At the cable end of an electric gripper, a plate must hold the lead screw's thrust bearings and let the wiring through. Seen from outside, with y to the right of the middle and z up from the underside, the housing has M4 threads at (±33.5, 20) and (±16.5, 74) and 4 mm pins at (±33, 70). Its wiring bay is 59 mm wide and at this end lies between z = 3 and 67.5, above a 3 mm bottom plate that also runs under this plate. A bearing holder with a 30 mm spigot, 7.5 mm long, and a 44 mm flange centres at z = 89.5, with M3 screws at ±17.4 across and ±6.3 up from there. An M5 × 0.5 sensor sits at (-31, 96). A tray at z = 108.5 takes M4 at y = ±20.5 and a 3 mm pin at y = -7.5, all 4 mm out from the housing. Side sheets seat at y = ±38.5 below z = 72 and ±37.5 above 78, with M3 at z = 9.5, 84.5 and 101, also 4 mm out. A jammed carriage pushes outward with 1,600 N at (±22.5, 97.5). Yearly need: 200.

I mill this plate from 6061, 8 mm thick, which covers the 7.5 mm spigot and centres the side threads 4 mm from the housing.

The holder's 44 mm flange overlaps the two upper M4 heads. Those heads therefore sink 4.4 mm, below the outer face. The M3 threads for the holder go right through, with 2 mm of metal between them and the bore.

For the leads I cut a window 54 × 50 mm, from z = 10 to 60, inside the bay's outline. Its 6 mm corner radii suit a stout cutter. They don't spare the cables: those rub on the window's rims, which I therefore chamfer by 0.5 mm on both faces. The window stops 14.5 mm below the bore and leaves a cross-band there.

A jam strains the plate most just above its upper screws. At z = 76, bore and counterbores leave 50 mm of width, but a carriage pushes on one side only. If that side's 25 mm carry it all, 1,600 × 21.5 = 34.4 N m gives about 130 MPa, about half of the 275 MPa or so at which 6061-T6 yields.

CAD program (CadQuery, mm):

```python
"""Release plate."""

import math
import cadquery as cq

FLANK_W = 79  # across the end covers and the housing's foot
BOTTOM_T = 3
DECK_Z = 80
LEAD_IN = 0.4
PLATE_T, PLATE_GRIP = 8, 3.6
PLATE_SCREWS = [(s * y, z) for s in (-1, 1) for y, z in ((33.5, 20), (16.5, 74))]
PLATE_DOWELS = [(-33, 70), (33, 70)]
PLATE_WAIST_Z = (72, 78)  # the plate narrows here by the side covers' thickness
WINDOW_W, WINDOW_Z, WINDOW_R, WINDOW_CHAMFER = 54, (10, 60), 6, 0.5  # cable way in the release plate
TRAY_Z = 108.5
TRACK_Y = 20.5
TRAY_DOWEL_Y = -7.5
TRAY_DOWEL_DEEP = 3.5
SHEET = 1
WING_SCREW_Z = (9.5, 84.5, 101)
SENSOR_AT = (31, 96)
SCREW_Z = 89.5
HOLDER_SPIGOT_D = 30
HOLDER_PCD = 37
HOLDER_SCREWS = [(HOLDER_PCD / 2 * math.cos(math.radians(a)), HOLDER_PCD / 2 * math.sin(math.radians(a))) for a in (20, 160, 200, 340)]
PITCH = {2: 0.4, 3: 0.5, 4: 0.7, 5: 0.8, 6: 1, 8: 1.25}
CORE = {2: 1.6, 3: 2.5, 4: 3.3, 5: 4.2, 6: 5, 8: 6.8}
CLEAR = {2: 2.4, 3: 3.4, 4: 4.5, 6: 6.6}
COUNTERBORE = {3: 6, 4: 7.5, 6: 11}
FIT = 0.02  # a pressed dowel's hole is so much smaller, a slip fit so much looser
RUN_OUT, REAM_STOCK, REAM_OVER = 3, 0.2, 0.6  # pitches drilled past a thread; what a reamer takes, and stops short by
RIGHT = (1, 0, 0)

OUTER = cq.Workplane("YZ", origin=(PLATE_T, 0, 0))
INNER = cq.Workplane("ZY")
TOP = cq.Workplane("XY", origin=(PLATE_T / 2, 0, TRAY_Z))


def tapped(body, face, points, d, depth):
    return body.copyWorkplane(face).pushPoints(points).cboreHole(CORE[d], d, depth, depth + RUN_OUT * PITCH[d])


def reamed(body, face, points, d, depth=None):
    """A reamed hole with a lead-in; it goes through if no depth is given."""
    if depth is not None:
        pilot = round(d, 1) - REAM_STOCK
        body = body.copyWorkplane(face).pushPoints(points).cboreHole(pilot, d, depth, depth + REAM_OVER)
    return body.copyWorkplane(face).pushPoints(points).cskHole(d, d + 2 * LEAD_IN, 90, depth)


def end_plate():
    """What both end plates share. The inner face lies at x = 0, the outer one toward +x."""
    low, high = FLANK_W / 2 - SHEET, FLANK_W / 2 - 2 * SHEET
    half = [(low, BOTTOM_T), (low, PLATE_WAIST_Z[0]), (high, PLATE_WAIST_Z[1]), (high, TRAY_Z)]
    plate = (
        cq.Workplane("YZ")
        .polyline(half + [(-y, z) for y, z in half[::-1]])
        .close()
        .extrude(PLATE_T)
        .copyWorkplane(OUTER)
        .pushPoints(PLATE_SCREWS)
        .cboreHole(CLEAR[4], COUNTERBORE[4], PLATE_T - PLATE_GRIP)
    )
    plate = reamed(plate, INNER, [(z, y) for y, z in PLATE_DOWELS], 4 + FIT)
    plate = tapped(plate, TOP, [(0, -TRACK_Y), (0, TRACK_Y)], 4, 8)
    plate = reamed(plate, TOP, [(0, TRAY_DOWEL_Y)], 3 - FIT, TRAY_DOWEL_DEEP)
    for side in (-1, 1):
        for z in WING_SCREW_Z:
            origin = (PLATE_T / 2, side * (low if z < DECK_Z else high), z)
            flank = cq.Workplane(cq.Plane(origin=origin, xDir=RIGHT, normal=(0, side, 0)))
            plate = tapped(plate, flank, [(0, 0)], 3, 7)
    return plate


plate = reamed(end_plate(), OUTER, [(0, SCREW_Z)], HOLDER_SPIGOT_D)
plate = (
    plate.copyWorkplane(OUTER)
    .pushPoints([(y, SCREW_Z + z) for y, z in HOLDER_SCREWS])
    .hole(3)  # M3
    .copyWorkplane(OUTER)
    .pushPoints([(-SENSOR_AT[0], SENSOR_AT[1])])
    .hole(5)  # M5 x 0.5
)

window = (
    cq.Workplane("YZ")
    .center(0, sum(WINDOW_Z) / 2)
    .rect(WINDOW_W, WINDOW_Z[1] - WINDOW_Z[0])
    .extrude(PLATE_T)
    .edges("|X")
    .fillet(WINDOW_R)
)
rims = cq.selectors.BoxSelector(
    (-1, -WINDOW_W / 2 - 1, WINDOW_Z[0] - 1),
    (PLATE_T + 1, WINDOW_W / 2 + 1, WINDOW_Z[1] + 1),
    boundingbox=True,
)
plate = plate.cut(window).edges(rims).edges("not |X").chamfer(WINDOW_CHAMFER)  # the cables rub on both faces' rims

result = plate
```
